- Presses the end of a spring leaf onto its seat and fixes the leg's height, in a six-legged walker.
- Datum: the middle of the clamped area, on the leaf's back. The area is 13 mm high and 7 mm long.
- Leaf (0.3 mm) and seat have two reamed 3 mm holes, 3.25 mm above and below the datum. Their distance may be wrong by 0.05 mm.
- Two countersunk M2 × 5 screws come through the seat. Their cones end 2.0 mm before the datum, and their tips reach 1.8 mm behind it.
- The foot's load twists the joint in the leaf's plane with 127 N mm. Friction must not be what holds it.
- The leaf flexes right beside this part, thousands of times.
- Twenty-four a year.

If friction may not hold the leg, something must dowel it. Separate pins would need more holes in this small area, so I put the dowels round the screws: two 2.98 mm spigots, tapped M2 through the middle. The twist puts 127 / 6.5 = 20 N on each, which is little.

Two round spigots would jam if the holes' distance were wrong. One is therefore a diamond pin, relieved by 0.06 mm on each side in line with the other. It still fits closely in the direction that stops the twist.

The spigots are 1.8 mm high, which stops them 0.2 mm short of the screws' cones, so the screws always clamp the leaf. The plate is 2 mm thick and hides the screw tips.

It is milled from aluminium bar, with outline, spigots and threads in one set-up so that they agree. The edges toward the leaf are chamfered by 0.3 mm, so that they do not notch the flexing strip.

CAD program (CadQuery, mm):

```python
"""Leaf clamp. Plate behind each end of a leaf. Its tapped spigots dowel the leaf to its seat, and its broken edges spare the strip.
The origin is the brief's datum; x runs along the 13 mm height, and z points toward the seat."""

import math
import cadquery as cq

HEIGHT = 13  # beams, leaves and leg bars
EDGE = 0.3  # lead-in chamfers
LEAF_SCREW_D = 2  # ISO 2009, countersunk
LAP = 7  # clamped length at each end
SCREW_GAP = 6.5
SPIGOT_HOLE, SPIGOT_PLAY, SPIGOT_H, SPIGOT_EDGE = 3, 0.02, 1.8, 0.15  # a clamp's spigots, in reamed holes of leaf and seat
SPIGOT_RELIEF = 0.06  # the second spigot is a diamond pin: so much is taken off each side, in line with the first
CLAMP_T = 2
SCREW_ZS = (-SCREW_GAP / 2, SCREW_GAP / 2)
ROUND_SPIGOT_X, DIAMOND_SPIGOT_X = SCREW_ZS

spigot = (SPIGOT_HOLE - SPIGOT_PLAY) / 2
half_width = spigot - SPIGOT_RELIEF  # of the diamond pin, along x
half_length = math.sqrt(spigot**2 - SPIGOT_RELIEF**2)  # to its tips, along y

plate = (
    cq.Workplane("XY", origin=(0, 0, -CLAMP_T))
    .box(HEIGHT, LAP, CLAMP_T, centered=(True, True, False))
    .faces(">Z")
    .edges()
    .chamfer(EDGE)
)
round_spigot = cq.Workplane("XY").center(ROUND_SPIGOT_X, 0).circle(spigot).extrude(SPIGOT_H)
diamond_spigot = (
    cq.Workplane("XY")
    .center(DIAMOND_SPIGOT_X, 0)
    .moveTo(0, -half_length)
    .threePointArc((half_width, 0), (0, half_length))
    .threePointArc((-half_width, 0), (0, -half_length))
    .close()
    .extrude(SPIGOT_H)
)
screw_holes = (
    cq.Workplane("XY")
    .pushPoints([(x, 0) for x in SCREW_ZS])
    .circle(LEAF_SCREW_D / 2)
    .extrude(CLAMP_T + SPIGOT_H, both=True)
)

result = (
    plate.union(round_spigot)
    .union(diamond_spigot)
    .faces(">Z")
    .edges()
    .chamfer(SPIGOT_EDGE)
    .cut(screw_holes)
)
```
